A centrifuge rotor is clamped on its tapered motor shaft by one screw, tightened by the user with a 5 mm hexagon key to 3 N m and at worst 5 N m. From the top of the washer under it, the shaft's M6 thread starts 5.6 mm down, below a 6.6 mm clearance hole; upwards lie a chamber 12.3 mm across, then at 8.4 mm the underside of an aluminium floor with a 9.5 mm hole, whose rim ends at 15.4 mm. The screw must never come loose from the rotor, and when undone it must push up against that floor, still threaded in the shaft, to free a stuck taper; it is washed with detergent and ethanol, and 300 are made a year.

This screw pulls the rotor down and also pushes it off, so it needs a flange trapped between washer and floor. The flange is 12 mm across, too wide for the 9.5 mm hole, and 4.4 mm thick, which leaves 4 mm of rise.

The shank is 13 mm long. Tightened, 7.4 mm of it is in the shaft; at the top of its rise 3.4 mm remains, nearly three turns after the end chamfer, to jack with.

At 5 N m the pull is about 5 / (0.2 x 0.006) = 4.2 kN. Over the 4.6 mm thread relief that is 250 MPa before torsion, more than soft 304 stands, so I use 17-4PH, aged.

It is turned in two chuckings and the socket is broached. The pilot hole goes 1.5 mm deeper than the 4.5 mm hexagon, as room for chips. The 9 mm head stands 3 mm above the floor's rim, where the key finds it.

CAD program (FreeCAD, mm):

```python
"""Rotor screw. The origin is the middle of the face that bears on the washer."""

from math import cos, pi, radians, sin, tan

import FreeCAD as App
import Part
from FreeCAD import Vector

SCREW_D = 6
SCREW_L = 13
RELIEF_D, RELIEF_L = 4.6, 2.5
SCREW_FLANGE_D, SCREW_FLANGE_T, SCREW_HEAD_D, SCREW_HEAD_H, SCREW_BREAK = 12, 4.4, 9, 14, 0.4  # the head stands above the floor's rim
SOCKET_AF, SOCKET_DEPTH, SOCKET_DRILL_D, SOCKET_DRILL_DEPTH = 5.05, 4.5, 5, 6  # for a 5 mm hexagon key
DRILL_POINT = 118


def point(d, angle=DRILL_POINT):
    """The length of a drill's point."""
    return d / 2 / tan(radians(angle / 2))


def revolved(points):
    """A section of (x, z) points, turned about the z axis."""
    wire = Part.makePolygon([Vector(x, 0, z) for x, z in points + points[:1]])
    return Part.Face(wire).revolve(Vector(0, 0, 0), Vector(0, 0, 1), 360)


def drilled(d, depth):
    """A blind drilled hole with its point, from z = 0 down."""
    return revolved([(0, 0), (0, -depth - point(d)), (d / 2, -depth), (d / 2, 0)])


r, flange_r, head_r, top = SCREW_D / 2, SCREW_FLANGE_D / 2, SCREW_HEAD_D / 2, SCREW_FLANGE_T + SCREW_HEAD_H
pilot = drilled(SOCKET_DRILL_D, SOCKET_DRILL_DEPTH).translated(Vector(0, 0, top))

lead = (SCREW_D - RELIEF_D) / 2
screw = revolved([
    (0, -SCREW_L), (r - lead, -SCREW_L), (r, -SCREW_L + lead), (r, -RELIEF_L), (RELIEF_D / 2, -RELIEF_L),
    (RELIEF_D / 2, 0), (flange_r, 0), (flange_r, SCREW_FLANGE_T), (head_r, SCREW_FLANGE_T),
    (head_r, top - SCREW_BREAK), (head_r - SCREW_BREAK, top), (0, top),
])

socket_r = SOCKET_AF / 2 / cos(pi / 6)
corners = [Vector(socket_r * cos(i * pi / 3), socket_r * sin(i * pi / 3), top) for i in range(6)]
socket = Part.Face(Part.makePolygon(corners + corners[:1])).extrude(Vector(0, 0, -SOCKET_DEPTH))

result = screw.cut(pilot).cut(socket).removeSplitter()
Part.show(result)
```
